A small valve and its gear motor sit back to back, and this part joins them and carries both on two posts behind an instrument's wall.

Datum: the common axis of valve and motor.
- Valve body: 35 across, with a 22 mm bore at its back, free to a depth of 3. Three M3 threads at 14 radius: above, below and to the left.
- Motor: 22 across, with a pilot 12 across and 2 long. M2.5 threads at 8.5 radius: above, below, left and right. Its shaft passes into the valve.
- Posts: 7 across flats, ending level with the valve's back. M4 threads, 10 to the right, 30 above and 30 below.
- The motor's torque reaches 0.25 N m.
- A user tightening tube fittings pushes on the valve with about 20 N along the axis.
- A leak may wet the part with dilute acid or base.

Volume: 200 a year.

All the interfaces lie in two parallel planes, so a flat plate is enough: 2 mm stainless 304, laser-cut, with no bends and no coating to be damaged by a leak. It is as thick as the motor's pilot is long, so the pilot centres the motor in a 12.2 hole without standing out on the valve's side.

The outline is 40 x 74 mm, which covers the valve body and leaves nearly 5 mm beyond the post holes. A push of 20 N midway between posts 60 apart gives 300 N mm. At the centre hole about 24 mm of width remain, so the bending stress is near 18 MPa, which is low for this steel. The push also acts 10 mm beside the line of the posts, which twists the plate with 100 N mm at each. Even if only a strip as wide as the post, 7 mm, took that, the stress there would be near 21 MPa, which is low too.

Two of the motor's four threads are used, above and below. At 0.25 N m each screw carries about 15 N, and their heads fit inside the valve's 22 mm bore. The three 3.4 holes for the body and two 4.5 holes for the posts lie outside it.

The model, in FreeCAD:

```python
"""Valve plate."""

import math
import FreeCAD as App
import Part
from FreeCAD import Vector

BOTH = (-1, 1)
CLEAR = {2.5: 2.7, 3: 3.4, 4: 4.5}
VALVE_D = 35
VALVE_POSTS = [(10, s * 30) for s in BOTH]
VALVE_PLATE_T = 2
MOTOR_SCREW_R = 8.5


def polar(r, degrees):
    return r * math.cos(math.radians(degrees)), r * math.sin(math.radians(degrees))


BODY_SCREWS = [polar(14, a) for a in (90, 180, 270)]
MOTOR_SCREWS = [polar(MOTOR_SCREW_R, a) for a in (90, 270)]


def hole(x, y, r):
    return Part.makeCylinder(r, VALVE_PLATE_T + 2, Vector(x, y, -1))


width, length = VALVE_D + 5, 74
plate = Part.makeBox(width, length, VALVE_PLATE_T, Vector(-width / 2, -length / 2, 0))
corners = [e for e in plate.Edges if e.BoundBox.ZLength > VALVE_PLATE_T / 2]
plate = plate.makeFillet(5, corners)

holes = [hole(0, 0, 6.1)]
holes += [hole(x, y, CLEAR[2.5] / 2) for x, y in MOTOR_SCREWS]
holes += [hole(x, y, CLEAR[3] / 2) for x, y in BODY_SCREWS]
holes += [hole(x, y, CLEAR[4] / 2) for x, y in VALVE_POSTS]

result = plate.cut(holes)
Part.show(result)
```
